A blimp's main propellers fly close to people and walls, and each needs something round it that a wall meets before the blades do. 24 a year.

Heights are from the motor's mounting face, positive toward the propeller. The propeller is 152.4 mm across and its hub lies between 24 and 31. A spinner 20 mm across stands on the hub and reaches 53. The motor is 28 mm across, with four M3 holes on a cross of 16 × 19 mm. Behind it is a pod, 30 mm in diameter and straight for 17 mm, with a 7 mm cooling hole on the axis. From 10 mm behind the pod's front face an arm 15 mm wide leaves its side, in line with the holes 19 mm apart, and the motor's leads run forward from the arm, 21 to 24 mm from the axis. The part may go between motor and pod, and the motor's screws can be chosen to suit.

The unit tilts under the hull, so keep within a 100 mm radius of the motor's axis and below height 45. Load: 30 N on the rim, from ahead. Keep it light, and don't choke the air.

A ring on struts gives a wall something to meet and leaves the air its way. A flat wall met within 10° of head-on touches the spinner first, which stands 15.5 mm ahead of the ring and keeps that wall off the blades. The part is sintered in PA12 in one piece; a mould for this shape would never pay at 24 a year.

The ring's bore is 168 mm, which leaves 7.8 mm round the blade tips for it to give under a bump. It is 20 mm deep, centred on the propeller, with a 1.6 mm wall. Its front edge curls outward in a 4 mm radius, which leads the air in and stiffens the rim.

The hub is a cup 9 mm deep that fits over the pod with 0.3 mm of play and stops 1 mm short of the arm. Its 2.5 mm floor is clamped under the motor by the motor's own screws, so it needs no others.

Eight struts, 2.6 mm wide, sweep forward to the ring. They taper from 11 mm deep at the hub to 4 at the ring, as the bending does. If one strut took all 30 N it would see close to 50 MPa, about the nylon's strength. The ring has to share the load with its neighbours, which a test must confirm.

The part in build123d (millimetres):

```python
"""Propeller guard. A ring with a bell mouth, on struts that sweep forward from its hub; z = 0 is the motor's seat."""

from build123d import *

MAIN = dict(d=28, base=4, high=24, core=22, shaft=3, hub=7, screw=3, pitch=0.5, holes=((9.5, 0), (0, 8), (-9.5, 0), (0, -8)))  # M3 on a 16 x 19 cross
POD_D = 30
POD_VENT = 7
GUARD_BORE, GUARD_DEEP, GUARD_WALL, GUARD_LIP = 168, 20, 1.6, 4  # the ring has room to give under a knock without meeting the blades
GUARD_HUB, GUARD_FLOOR, GUARD_PLAY = (37, 9), 2.5, 0.3  # its hub is a cup over the pod, clamped under the motor
STRUTS, STRUT_W, STRUT_TIP = 8, 2.6, 4.5  # they keep the ring round
M3_CLEAR = 3.4
LOW = (Align.CENTER, Align.CENTER, Align.MIN)
HIGH = (Align.CENTER, Align.CENTER, Align.MAX)

r, seat_r, hub_r, hub_high = GUARD_BORE / 2, (POD_D + GUARD_PLAY) / 2, GUARD_HUB[0] / 2, GUARD_HUB[1] + GUARD_FLOOR
rear = MAIN["high"] + (MAIN["hub"] - GUARD_DEEP) / 2
throat = rear + GUARD_DEEP - GUARD_LIP
with BuildPart() as guard:
    with BuildSketch(Plane.XZ):
        with Locations((r + GUARD_LIP, throat)):
            Circle(GUARD_LIP)
            Circle(GUARD_LIP - GUARD_WALL, mode=Mode.SUBTRACT)
            Rectangle(GUARD_DEEP, GUARD_DEEP, align=(Align.MAX, Align.MIN), mode=Mode.INTERSECT)
        with Locations((r, rear)):
            Rectangle(GUARD_WALL, throat - rear, align=Align.MIN)
    revolve(axis=Axis.Z)
    Cylinder(hub_r, hub_high, align=HIGH)
    chamfer(guard.edges().filter_by_position(Axis.Z, -0.1, 0.1), 1.2)
    for k in range(STRUTS):
        with BuildSketch(Plane.XZ.rotated((0, 0, 360 * (k + 0.5) / STRUTS))):
            Polygon((hub_r - 1.5, -hub_high), (hub_r, -hub_high), (r + GUARD_WALL / 2, rear + 0.5), (r + GUARD_WALL / 2, rear + STRUT_TIP), (hub_r - 1.5, -0.5), align=None)
        extrude(amount=STRUT_W / 2, both=True)
    with Locations((0, 0, -hub_high)):
        Cylinder(seat_r, GUARD_HUB[1], align=LOW, mode=Mode.SUBTRACT)
        Cone(seat_r + 0.5, seat_r, 0.5, align=LOW, mode=Mode.SUBTRACT)
    Hole(POD_VENT / 2)
    with Locations(*MAIN["holes"]):
        Hole(M3_CLEAR / 2)

result = guard.part
```
